Type, bore, stroke and pressure limit must stay readable on an air cylinder after it is bolted down, when only its rim can be seen. The rim is black anodised aluminium, 79.4 mm in diameter, and 12.6 mm wide between its broken edges. A port sits at mid-width, and its shipping plug has a flange 14.2 mm across that must come out freely.

The print needs a field of 90 x 7 mm. Expect greasy hands and up to 80 °C indoors. 2,000 a year, and the text changes with the stroke.

A printed film suits text that changes with the stroke: one blank serves every version. The material is white polyester, which stands the grease and the heat and contrasts with the black rim. At 0.1 mm thick it bends easily to the 39.7 mm radius.

The strip is 9.1 mm wide, so centred on the rim it leaves 1.75 mm to each broken edge and never bridges one. Its length of 101.6 mm holds the print with a margin and covers 147° of the rim, so there is ample room to keep it clear of the plug's flange. The corners are rounded to 1.5 mm, as square ones lift first.

A steel-rule die cuts the outline; it is cheap enough for 2,000 a year.

The part in OpenSCAD (millimetres):

```openscad
// Label. Blank film with round corners, as it lies round the rim. It starts at +x and runs anticlockwise.

$fn = 360;

CAP_D = 79.4;
LABEL_W = 9.1;
LABEL_L = 101.6;
LABEL_T = 0.1;
LABEL_R = 1.5;
LABEL_ARC = LABEL_L / (CAP_D / 2) * 180 / PI;

eps = 0.01;

// Waste outside the two round corners of the end at +x
module end_corners() {
    for (m = [0, 1])
        mirror([0, 0, m])
            translate([CAP_D / 2 - 1, 0, -LABEL_W / 2])
                rotate([90, 0, 90])
                    linear_extrude(LABEL_T + 2)
                        difference() {
                            translate([-eps, -eps])
                                square(LABEL_R + eps);
                            translate([LABEL_R, LABEL_R])
                                circle(LABEL_R);
                        }
}

module label() {
    difference() {
        rotate_extrude(angle = LABEL_ARC)
            translate([CAP_D / 2, -LABEL_W / 2])
                square([LABEL_T, LABEL_W]);
        end_corners();
        rotate([0, 0, LABEL_ARC])
            mirror([0, 1, 0])
                end_corners();
    }
}

label();
```
